- Lifts one corner of a racing quadcopter; turns anticlockwise seen from above.
- 63.5 mm across, the racing class size.
- Datum: centre of the seat on the motor's flat top. A 1.5 mm shaft stands 3.7 mm out of it.
- Two M2 x 7 screws, 5 mm apart, hold it from above; 2 mm of each may enter the motor.
- The motor's top has two 2 mm holes, 2.6 mm from the axis and square to the screws, free for any stub underneath.
- Beside it, the nearest fixed part is 34 mm from the axis.
- Duty: 1.8 N at 35,000 rpm with 12.7 mN m available; up to 45,000 rpm in flight. It must still pull at 22 m/s.
- It hits grass and gates, and must run smoothly as made.
- 600 a year, plus spares.

Thin, smooth blades that match each other point to injection moulding, and grass and gates to a tough plastic that flows well: PA6. The gate sits under the hub, where its stub falls into a hole of the motor.

The hub is 5 mm high, so a 7 mm screw enters the motor by 2 mm. Its holes taper 0.6° to release the core pins.

Three blades follow a 56 mm pitch over the outer half. At 35,000 rpm that is 0.056 × 583 = 33 m/s, well above the 22 m/s asked. Further in, a true helix would stand too steep for the hub, so the angle stays at 30°.

The section is a cambered aerofoil. It thins from 1.5 mm at the root to 0.7 mm at the tip, with a 0.3 mm trailing edge, thick enough to fill. At 45,000 rpm a blade of about 0.2 g pulls with some 70 N on 8.4 mm² of root, between 8 and 9 MPa.

The model, in CadQuery:

```python
"""Propeller CCW."""

from math import pi, radians, tan
import cadquery as cq

SHAFT_D = 1.5
PROP_D, HUB_D, HUB_H, HUB_R, PIN_DRAFT, PROP_HOLE, PROP_SCREWS, BLADES = 63.5, 9.5, 5, 0.3, 0.6, 2.2, 5, 3
PROP_PITCH, ROOT_ANGLE = 56, 30  # a true helix over the outer half; further in, the blade keeps the angle that the hub's height allows
BLADE_CAMBER, TRAILING_EDGE = 0.05, 0.3
AEROFOIL = [(0.02, 0.4), (0.1, 0.78), (0.3, 1), (0.55, 0.88), (0.8, 0.6)]  # share of the chord from the nose, share of the thickness
BLADE = [  # radius, y of the trailing and of the leading edge, z of the trailing edge, thickness; the tip is thick enough to fill
    (2.5, -2.7, 2.5, 0.6, 1.5), (5, -3.1, 4.3, 0.5, 1.5), (8, -3.1, 5.5, 0.5, 1.4), (12, -3, 5.9, 0.6, 1.3), (16, -2.7, 5.9, 1, 1.2), (20, -2.3, 5.9, 1.6, 1.1),
    (24, -1.6, 5.9, 1.9, 1), (27, -1, 5.7, 1.8, 0.9), (29, -0.6, 5, 1.6, 0.8), (30.6, -0.3, 3.4, 1.3, 0.8), (PROP_D / 2, -0.1, 1.5, 1, 0.7)]


def camber_line(row, share):
    """The point (y, z) of a blade's mean line that lies that share of the chord behind the nose."""
    radius, trail, lead, z, _ = row
    slope = min(PROP_PITCH / (2 * pi * radius), tan(radians(ROOT_ANGLE)))
    return cq.Vector(lead - share * (lead - trail), z + (lead - trail) * (1 - share) * (slope + 4 * BLADE_CAMBER * share))


def blade_section(row):
    """A cambered aerofoil with a round nose and a thin trailing edge."""
    radius, *_, thickness = row
    halves = [(share, (full * thickness + max(share - 0.3, 0) * (1 - full) * TRAILING_EDGE) / 2) for share, full in AEROFOIL] + [(1, TRAILING_EDGE / 2)]
    back, face = [[camber_line(row, share) + cq.Vector(0, side * half) for share, half in halves] for side in (1, -1)]
    return (
        cq.Workplane("YZ", origin=(radius, 0, 0))
        .spline([*reversed(face), camber_line(row, 0), *back])
        .close()
        .val()
    )


def make_propeller_ccw():
    blade = cq.Workplane(obj=cq.Solid.makeLoft([blade_section(row) for row in BLADE]))
    # straight and polished: both halves of the mould form its wall, and it shrinks away from them
    propeller = cq.Workplane("XY").circle(HUB_D / 2).extrude(HUB_H).faces(">Z").edges().fillet(HUB_R)
    for i in range(BLADES):
        propeller = propeller.union(blade.rotate((0, 0, 0), (0, 0, 1), i * 360 / BLADES))
    pins = (
        cq.Workplane("XY")
        .circle(SHAFT_D / 2)
        .pushPoints([(PROP_SCREWS / 2, 0), (-PROP_SCREWS / 2, 0)])
        .circle(PROP_HOLE / 2)
        .extrude(HUB_H, taper=-PIN_DRAFT)
    )
    return propeller.cut(pins)


result = make_propeller_ccw()
```
